- Six of these hold the final filter and the grille in the foot of a ceiling unit. Both are changed from below, by hand.
- Datum: the foot's outside face at the bracket's middle; heights from the ceiling grid.
- Fixed to the foot's wall, whose inside is 1.5 mm in, by two 4 mm rivets at ±25.5 mm, z 26.5.
- The filter's frame starts 42.5 mm in, with its underside at z 14. The brackets also centre it within 1 mm.
- A flat clip turns on an M5 screw 27 mm in. It reaches under the filter to 54 mm in, and swings aside by 90 degrees.
- The grille hangs on an M4 screw, also 27 mm in and 28 mm to the right, seen from outside the unit; its upper face is at z 5.5.
- Load: (340 Pa x 1.11 x 0.50 m + 50 N)/6 = 40 N on the clip.
- Washers of other screws begin 65 mm or more to either side.
- 1800 a year.

A simple angle does this job: one leg on the foot's wall, one level leg for clip and grille. It is laser-cut and folded from 1.5 mm 5052, then tumbled and anodised, as hands reach in here at each filter change.

The level leg's underside lies at z 14, flush with the filter's, so the clip turns flat from one to the other. Its edge ends 41.5 mm in, 1 mm from the filter's frame, and so guides the filter to the middle.

A 6.4 mm hole takes a pressed-in M5 nut for the clip. A 7.1 mm hole takes a 10 mm standoff, which reaches down to the grille; the clip swings away to the other side. The length of 76 mm leaves 6 mm of sheet beyond that hole.

With 40 N at the clip's tip, the fold sees 40 x 52/(76 x 1.5²/6) = 73 MPa, under half the sheet's yield strength.

The model, in FreeCAD:

```python
"""Clip bracket. The underside of its level leg is on z = 0, which lies 14 mm above the ceiling grid."""

import math
import FreeCAD as App
import Part
from FreeCAD import Vector

ALU = 1.5  # thickness of the bracket's sheet and of the foot's wall
SMALL_RIVET_HOLE = 4.1
CLINCH_5 = 6.4
STANDOFF_4 = 7.1
BRACKET_PITCH = 51
BRACKET_RIVET_Z = 26.5
BRACKET_LENGTH, BRACKET_HEIGHT, BRACKET_REACH = 76, 22, 41.5  # their edges centre the filter
FILTER_Z = 14
CLIP_INSET = 27
GRILLE_SCREW_OFFSET = 28
Y = Vector(0, 1, 0)
Z = Vector(0, 0, 1)

BRACKET_HOLES = [Vector(x, 0, BRACKET_RIVET_Z - FILTER_Z) for x in (-BRACKET_PITCH / 2, BRACKET_PITCH / 2)]


def holes(points, out, d, reach=6):
    return [Part.makeCylinder(d / 2, 2 * reach, point - out * reach, out) for point in points]


def folded(y, height, reach, t):
    """Section of a folded strip: an upright with its outer face at y and a foot on z = 0; the inside radius is t."""
    x = -BRACKET_LENGTH / 2
    r = 2 * t
    centre = Vector(x, y + r, r)
    middle = Vector(0, -1, -1) * math.sqrt(0.5)

    outer = [centre - Y * r, centre + middle * r, centre - Z * r]
    inner = [centre - Z * t, centre + middle * t, centre - Y * t]
    top_outer, top_inner = Vector(x, y, height), Vector(x, y + t, height)
    end_outer, end_inner = Vector(x, reach, 0), Vector(x, reach, t)

    edges = [
        Part.LineSegment(top_outer, outer[0]).toShape(),
        Part.Arc(*outer).toShape(),
        Part.LineSegment(outer[2], end_outer).toShape(),
        Part.LineSegment(end_outer, end_inner).toShape(),
        Part.LineSegment(end_inner, inner[0]).toShape(),
        Part.Arc(*inner).toShape(),
        Part.LineSegment(inner[2], top_inner).toShape(),
        Part.LineSegment(top_inner, top_outer).toShape(),
    ]
    return Part.Face(Part.Wire(edges))


bracket = folded(ALU, BRACKET_HEIGHT, BRACKET_REACH, ALU).extrude(Vector(BRACKET_LENGTH, 0, 0))
bracket = bracket.cut(
    holes(BRACKET_HOLES, -Y, SMALL_RIVET_HOLE)
    + holes([Vector(0, CLIP_INSET, 0)], Z, CLINCH_5)
    + holes([Vector(GRILLE_SCREW_OFFSET, CLIP_INSET, 0)], Z, STANDOFF_4)
)

result = bracket
Part.show(result)
```
